A small plastic rocking lever presses two position switches in turn. It needs a pivot on the plate that carries them.

- The lever is 6 mm thick, with a 7 mm bore. It rocks by a few degrees and must never bind when its screw is tight.
- The switches are 10 mm thick and lie on the same plate. Their buttons sit at half that height, and the lever's middle should meet them there.
- An M4 screw with a 12 mm washer goes into the plate's thread.
- A slider brushes the lever at about 7 m/s; the forces are a few newtons.
- Outdoors under a cover, damp, without grease.
- 500 a year.

The screw must clamp something other than the lever, so the pivot is a stepped bush that the screw and washer pull down on the plate.

Its 12 mm foot is 2 mm high. With half the play and half the lever, that puts the lever's middle at 2 + 0.15 + 3 = 5.15 mm, level with the buttons. The neck measures 6.9 mm in the 7 mm bore and is 6.3 mm long, so 0.3 mm of end play remains however hard the screw is tightened. A 4.2 mm bore passes the M4 screw and leaves the neck a wall of 1.35 mm.

Stainless 304 will not rust in the damp and seize the plastic. The bush is drilled, turned and parted off from bar in one go.

CAD program (OpenSCAD, mm):

```openscad
// Seesaw pivot.

$fn = 96;

seesaw_t = 6;
seesaw_foot = 2;
// stepped bush on which the seesaw rocks
step_d = 12;
step_neck = 7;
step_bore = 4.2;
step_play = 0.3;

foot = seesaw_foot;
thickness = seesaw_t;

bore = step_bore / 2;
neck = step_neck / 2 - 0.05;
end = foot + thickness + step_play;

// Half the section of a round piece, as radius and height.
rotate_extrude()
    polygon([
        [bore, 0], [step_d / 2, 0], [step_d / 2, foot],
        [neck, foot], [neck, end], [bore, end]
    ]);
```
